A metal bird's head, about 3.5 mm wide, gets black glass beads of 0.6 mm for eyes. Against dark plumage they would vanish, so each needs a bright surround that also holds the bead. It sits in a round, flat-bottomed seat in the side of the head, about 0.5 mm deep at its centre, which will be bored to suit. Because the head is rounded, the seat's wall is only about 0.25 mm high towards the crown, and 0.6 mm towards the cheek. A pin hole of 0.45 mm lies 1.5 mm from the eye's centre and must keep sound metal around it. There is no load beyond a careless fingertip, and the colour must last for decades indoors. Each bird has two eyes: 40 pieces a year.

A plain gilded ring does both jobs. Brass rod turns cleanly at this size, and gold on it stays bright where bare brass would darken.

The bore is 0.65 mm, so the bead drops in with room for a film of glue. The ring is 0.6 mm high, the same as the bead, so the glass comes level with the rim and a fingertip meets metal as well as glass. In its seat the ring is level with the head towards the cheek and stands about 0.35 mm proud towards the crown, enough to catch the light.

Outside it measures 1.2 mm. That gives a gold rim 0.27 mm wide, which still shows at arm's length. With 0.05 mm of glue room in the seat, about 0.7 mm of metal is left between the seat and the pin hole. The edges stay sharp, because even a small chamfer would eat much of so narrow a rim.

The part in CadQuery (millimetres):

```python
"""Eye ring."""

import cadquery as cq

EYE_D = 1.2
EYE_BORE = 0.65
EYE_H = 0.6

result = cq.Workplane("XY").circle(EYE_D / 2).circle(EYE_BORE / 2).extrude(EYE_H)
```
